Please design the bracket that hangs a wheel's gear motor under a robot's deck. We need four a year. Take the shaft's axis at the gearbox's face as datum: z outward along the shaft, y up.

The gearbox is 36.8 mm across, centred at y −7, and extends towards −z. A 12 mm boss surrounds the shaft and stands 6.5 high. Six M3 threads, 3.8 deep, lie on a 31 mm circle round the gearbox's centre, every 60 degrees from horizontal. The deck's underside is at y 14, with M3 bolts at x ±15, z −8 and −25.5. The floor is at y −41; stay 10 mm clear of it. Screw heads on the turning hub start at z 7.8.

The wheel pushes up with 6 N at z 20. A stalled motor reacts with 1.18 N m.

An angle does the job: one face for the gearbox, one for the deck. It is laser-cut from 2 mm 5052 aluminium, which folds well, and bent once at an inside radius of 2 mm.

The gearbox's top comes within 0.6 mm of the upper flange, so the inside of the bend would touch it. The 12.4 mm seat for the boss therefore runs on up through the bend as a slot. The two upper face holes would break into that slot, so I use the other four.

The bend keeps 39 − 12.4 = 26.6 mm of width. The wheel's 6 N at 20 mm gives 120 N mm on 17.7 mm³, about 7 MPa. The stall torque becomes a pair of 39 N forces at the bolts, 30 mm apart. The lower edge is rounded about the gearbox and stays 14.5 mm off the floor.

CAD program (CadQuery, mm):

```python
"""Motor bracket."""

import math
import cadquery as cq

PLAY = 0.2  # a side, in printed and laser-cut pockets
M3_CLEAR = 3.4
DECK_T, DECK_Z = 4, 59  # lower deck: thickness, top above the floor
AXLE_Z = 41
SHAFT_OFF = 7
BOSS_D = 12
FACE_PCD = 31
FACE_HOLES = [(FACE_PCD / 2 * math.cos(math.radians(a)), FACE_PCD / 2 * math.sin(math.radians(a)) - SHAFT_OFF) for a in (0, 180, 240, 300, 60, 120)]
BRACKET_HOLES = FACE_HOLES[:4]
BRACKET_T, BRACKET_R, BRACKET_W, BRACKET_L = 2, 2, 39, 31
BRACKET_SLOT_W, BRACKET_SLOT_L = BOSS_D + 2 * PLAY, 4
BRACKET_TOP = DECK_Z - DECK_T - AXLE_Z
BRACKET_BOLTS = [(x, back) for x in (-15, 15) for back in (8, 25.5)]

inner = BRACKET_TOP - BRACKET_T
bracket = (
    cq.Workplane("YZ")
    .polyline([(-SHAFT_OFF, 0), (inner, 0), (inner, -BRACKET_L), (BRACKET_TOP, -BRACKET_L), (BRACKET_TOP, BRACKET_T), (-SHAFT_OFF, BRACKET_T)])
    .close()
    .extrude(BRACKET_W / 2, both=True)
    .edges(cq.selectors.NearestToPointSelector((0, inner, 0)))
    .fillet(BRACKET_R)
    .edges(cq.selectors.NearestToPointSelector((0, BRACKET_TOP, BRACKET_T)))
    .fillet(BRACKET_R + BRACKET_T)
)
nose = (
    cq.Workplane("XY")
    .moveTo(-BRACKET_W / 2, -SHAFT_OFF)
    .threePointArc((0, -SHAFT_OFF - BRACKET_W / 2), (BRACKET_W / 2, -SHAFT_OFF))
    .close()
    .extrude(BRACKET_T)
)
bracket = bracket.union(nose)

# the seat of the gearbox's boss runs on through the bend, which would touch the gearbox
seat = cq.Workplane("XY").circle(BRACKET_SLOT_W / 2).extrude(BRACKET_T)
slot = cq.Workplane("XY", origin=(0, 0, -BRACKET_SLOT_L)).box(
    BRACKET_SLOT_W, BRACKET_TOP, BRACKET_SLOT_L + BRACKET_T, centered=(True, False, False)
)
bracket = bracket.cut(seat.union(slot))

face_holes = cq.Workplane("XY").pushPoints(BRACKET_HOLES).circle(M3_CLEAR / 2).extrude(BRACKET_T)
bolt_holes = (
    cq.Workplane("XZ", origin=(0, BRACKET_TOP, 0))
    .pushPoints([(x, -back) for x, back in BRACKET_BOLTS])
    .circle(M3_CLEAR / 2)
    .extrude(BRACKET_T)
)
bracket = bracket.cut(face_holes).cut(bolt_holes)

result = bracket
```
